In a robot's wrist, one small motor has to sit 25.4 mm further out than the housing's side face, so that its belt lines up with a gearbox; spacers, two per robot and 600 a year, carry its mounting plate. From the motor's axis, the plate is 72 mm long along the belt and 98 wide, with M5 screws at 20 mm to either side along the belt and 41 mm across it, which pass through to threads in the housing. The motor body is 60 mm square and hangs through a housing window that reaches 34 mm across from the axis, and the belt pulls with about 320 N.

Two plain bars, one on each side of the motor, are all that the gap needs. Each is 25.4 mm high, which is a stock size of flat bar, so the height needs no machining.

The 12.7 mm width is centred on the screws. It reaches from 34.65 to 47.35 mm off the motor's axis, so the bar bears wholly on the housing beside the window, misses the motor by 4.6 mm and stays under the plate. At 60 mm long, it has 10 mm of metal beyond each screw's centre.

Two 5.5 mm holes, 40 mm apart, go right through. The screws clamp plate, bar and housing together, and friction carries the belt's pull.

Aluminium 6061 makes a bar of 0.05 kg, a third of steel's weight at the end of a long arm. It is sawn, drilled in a jig and tumbled.

The model, in OpenSCAD:

```openscad
// Motor bar. The origin is the bar's middle, 41 mm off the motor's axis; x runs along its height, y across the belt and z along the belt.

$fn = 96;

eps = 0.5;

CLEAR_M5 = 5.5;  // ISO 273
BEND_RAISE = 25.4;  // from the housing's side face out to the motor's plate
MOTOR_PLATE_SPOTS = [-20, 20];  // along the bar
MOTOR_BAR = [12.7, 60];  // width and length; two of them carry the motor's plate

module motor_bar_holes() {
    for (z = MOTOR_PLATE_SPOTS)
        translate([0, 0, z])
            rotate([0, 90, 0])
                cylinder(d = CLEAR_M5, h = BEND_RAISE + 2 * eps, center = true);
}

difference() {
    cube([BEND_RAISE, MOTOR_BAR[0], MOTOR_BAR[1]], center = true);
    motor_bar_holes();
}
```
